Needed: the iron core of a small high-speed spindle motor, 1,500 a year.

- Rotor: a two-pole magnet 40 long under a sleeve, 23 across, up to 60,000 rpm, so the field turns at 1,000 Hz.
- Torque 0.29 N·m from a 200 V three-phase inverter, at about 7.6 A.
- Winding: three phases in star, two coils a phase, 20 conductors in each slot, wound in place.
- Outside: a water-cooled stainless jacket with a 42 H7 bore. The core must not turn or slip in it, and gives its heat through it.
- The slots must be insulated from the copper.
- Spent, dry bearing air sweeps the gap to the rotor.

Six coils have twelve sides, so twelve slots take one side each. At 1,000 Hz eddy currents would heat thick sheet, so the core is a stack of thin NO20 electrical steel, stamped to one outline and bonded to 40 mm, the magnet's length.

The 24 mm bore leaves 0.5 mm round the rotor. Teeth are 2.4 mm wide; together they are 28.8 mm against a bore circumference of 75.4, so they concentrate the flux 2.6 times. The ring behind the slots is 4.4 mm thick and carries half the flux of a pole, 12 / 4.4 = 2.7 times as dense as in the gap. Neither saturates much before the other.

Each slot has about 20 mm² for copper and coating, and a 1.5 mm mouth to wind through. An epoxy coat insulates it. The outside is ground to an r6 shrink fit, up to 42.05 mm.

The part in FreeCAD (millimetres):

```python
"""Stator core."""

import FreeCAD as App
import Part
from FreeCAD import Vector

STATOR_D = 42
STATOR_BORE = 24
STATOR_L = 40
STATOR_FIT = STATOR_D + 0.05  # the core's upper size, for a shrink fit H7/r6 in the jacket
SLOTS = 12
SLOT_R = (12.7, 16.6)
TOOTH_W = 2.4
SLOT_MOUTH = 1.5


def polar_bars(radius, length, width, start_angle=0):
    """Bars along the core, centred on a radius and spaced evenly around the axis."""
    bar = Part.makeBox(length, width, STATOR_L, Vector(radius - length / 2, -width / 2, 0))
    return [
        bar.rotated(Vector(0, 0, 0), Vector(0, 0, 1), start_angle + i * 360 / SLOTS)
        for i in range(SLOTS)
    ]


outside = STATOR_FIT

slots = Part.makeCylinder(SLOT_R[1], STATOR_L).cut(Part.makeCylinder(SLOT_R[0], STATOR_L))
slots = slots.cut(polar_bars(sum(SLOT_R) / 2, 10, TOOTH_W))

# the bore's seam lies in a slot mouth, so that each tooth tip stays one face
bore = Part.makeCylinder(STATOR_BORE / 2, STATOR_L)
bore.rotate(Vector(0, 0, 0), Vector(0, 0, 1), 180 / SLOTS)

core = Part.makeCylinder(outside / 2, STATOR_L)
core = core.cut(bore)
core = core.cut(slots)
core = core.cut(polar_bars(SLOT_R[0], 4, SLOT_MOUTH, start_angle=180 / SLOTS))

result = core.removeSplitter()
Part.show(result)
```
